Plates enter a bench instrument through two openings, one behind the other: first in an ABS front cover, then in a steel bulkhead. Each is 202 x 95 mm with 8 mm corners, centred 304.5 mm above the bench. Between the cover's back and the bulkhead's front there is a gap of 15 mm, into which drops or small items could fall. This part must close that gap all round the opening without narrowing it, since carriers pass with only 5 mm to spare above and below. The cover is taken off for service, and the part should come away with it. Free room in the gap reaches 115 mm to either side of the centre plane, and from 218 to 380 mm above the bench. It bears no load but its own weight, at 16 to 26 °C. 150 a year.

One closed ring fills the gap: 15 mm thick, with a 202 x 95 mm hole and 8 mm corners that continue both openings. It is cut in one piece from thick black ABS V0 sheet, so there are no corner joints for liquid to creep through, and no tool to pay for at 150 a year.

The rim is 11 mm wide, which makes the outside 224 x 117 mm and stays inside the free room. It gives 224 x 117 - 202 x 95 = 7,000 mm² to bond to the cover's back, far more than a ring of about 0.1 kg needs. Being ABS like the cover, it grows with it as the room warms, so the bond is not strained. It only rests against the bulkhead, and so comes away with the cover.

The part in FreeCAD (millimetres):

```python
"""Throat.

The origin is the middle of the opening, at the bulkhead's front face;
X runs across, Y up, and Z forward to the cover's back.
"""

import FreeCAD as App
import Part
from FreeCAD import Vector

OPENING = (202, 95)
OPENING_R = 8
BOSS_H = 15


def slab(size, radius, z):
    """A rounded rectangle between two heights."""
    box = Part.makeBox(size[0], size[1], z[1] - z[0],
                       Vector(-size[0] / 2, -size[1] / 2, z[0]))
    corners = [e for e in box.Edges
               if abs(e.Vertexes[0].Z - e.Vertexes[-1].Z) > 1e-6]
    return box.makeFillet(radius, corners)


outer = slab((OPENING[0] + 22, OPENING[1] + 22), OPENING_R, (0, BOSS_H))
opening = slab(OPENING, OPENING_R, (0, BOSS_H))

result = outer.cut(opening)
Part.show(result)
```
